This is the hinge pin at the root of a prosthetic finger, 600 a year.

The finger's fork straddles a tongue on the knuckle housing, both of nylon. Their bores are reamed to 3.0 mm, with a 0.3 mm lead-in at the outer end of each. The tongue is 10.6 mm wide with a 5.9 mm slot in its middle; the fork is 11.1 mm wide inside and 16.2 mm between the floors of two round recesses, 6.4 mm across and about 1.25 mm deep, on its outsides.

The pin must:
- let the finger turn through 90° with little play;
- carry up to 400 N across it;
- stay put sideways without squeezing the fork;
- stand no higher than the recesses, as the neighbouring finger is close;
- come out with hand tools from the sides;
- resist sweat.

At the far end a bought M2 x 4 screw with a flat 6 mm head may be used.

A pin that must come out and stay flush on both sides becomes a binding post: a head at one end, an M2 thread for the flat screw at the other. It is turned from 303 stainless, which resists sweat less well than 304 but cuts cleanly at this size.

The shank is 2.95 mm in the 3.0 mm bores. The screw should tighten on the pin's end and not on the fork. The shank is 16.2 mm long, no more than the fork as printed between its recess floors, so a fork that comes out a little wide would be squeezed. A 16.3 mm shank would clear floors 16.2 mm apart, but a head that slides outward by that 0.1 mm would stand 0.05 mm out of its recess. So the shank stays at 16.2 mm, and the fork's designer is asked to have the floors faced to 16.1 mm apart when the bores are reamed. The pin then has 0.1 mm of play and each recess is about 1.3 mm deep, so a 1.2 mm head that slides outward comes level with the fork's outside and no higher. The head is 6 mm across and 1.2 mm high, just inside its recess, with a 1.5 mm hexagon socket.

The thread is 5 mm deep, so it passes the gap between fork and tongue. That leaves 3.7 mm² of ring round the M2 thread. With 200 N on it the shear is 54 MPa, which this steel bears well. Bending is harder on it: the middles of the fork's and the tongue's bearing lengths are 2.7 mm apart, so 200 N gives 540 N mm, and at the thread's inner end, where the section modulus is 2.0 mm³, 270 MPa. Annealed 303 yields at about 240 MPa, so the pin must be turned from cold-drawn bar, which at this size yields at 400 MPa or more. In the tongue's two cheeks, 2.05 mm each without the lead-in, 400 N presses on the nylon with 33 MPa. A small chamfer leads the end into the bores.

The part in FreeCAD (millimetres):

```python
"""Knuckle pin."""

import math

import FreeCAD as App
import Part
from FreeCAD import Vector

LEAD_IN = 0.3
HINGE_PIN_D = 2.95
HINGE_HEAD_D, HINGE_HEAD_H = 6.0, 1.2
HINGE_SOCKET, HINGE_SOCKET_DEPTH = 1.5, 1.2
HINGE_THREAD, HINGE_THREAD_DEPTH, HINGE_DRILL_DEPTH = 2.0, 5.0, 6.0
M2_CORE = 1.6
KNUCKLE_SPAN = 16.2  # between the heads; the fork's recess floors must be faced to 16.1


def outline(*points):
    """A polygon through the points as they lie, in the XZ plane."""
    corners = [Vector(x, 0, z) for x, z in points]
    return Part.Face(Part.makePolygon(corners + corners[:1]))


def key_socket(across_flats, z):
    radius = across_flats / 2 / math.cos(math.pi / 6)
    corners = [Vector(radius * math.cos(i * math.pi / 3), radius * math.sin(i * math.pi / 3), z) for i in range(6)]
    return Part.Face(Part.makePolygon(corners + corners[:1]))


grip = KNUCKLE_SPAN

r = HINGE_PIN_D / 2
socket, core, depth = key_socket(HINGE_SOCKET, HINGE_HEAD_H), HINGE_SOCKET, HINGE_SOCKET_DEPTH
profile = outline((0, -grip), (r - 0.15, -grip), (r, LEAD_IN - grip), (r, 0), (HINGE_HEAD_D / 2, 0),
                  (HINGE_HEAD_D / 2, HINGE_HEAD_H - LEAD_IN), (HINGE_HEAD_D / 2 - LEAD_IN, HINGE_HEAD_H), (0, HINGE_HEAD_H))
pin = profile.revolve(Vector(0, 0, 0), Vector(0, 0, 1), 360)
pin = pin.cut(Part.makeCylinder(HINGE_THREAD / 2, HINGE_THREAD_DEPTH, Vector(0, 0, -grip)))
pin = pin.cut(Part.makeCylinder(M2_CORE / 2, HINGE_DRILL_DEPTH, Vector(0, 0, -grip)))
pin = pin.cut(socket.extrude(Vector(0, 0, -depth)))
pin = pin.cut(Part.makeCone(0, core / 2 - 0.02, core / 5, Vector(0, 0, HINGE_HEAD_H - depth - core / 5)))  # point of the pilot drill

result = pin
Part.show(result)
```
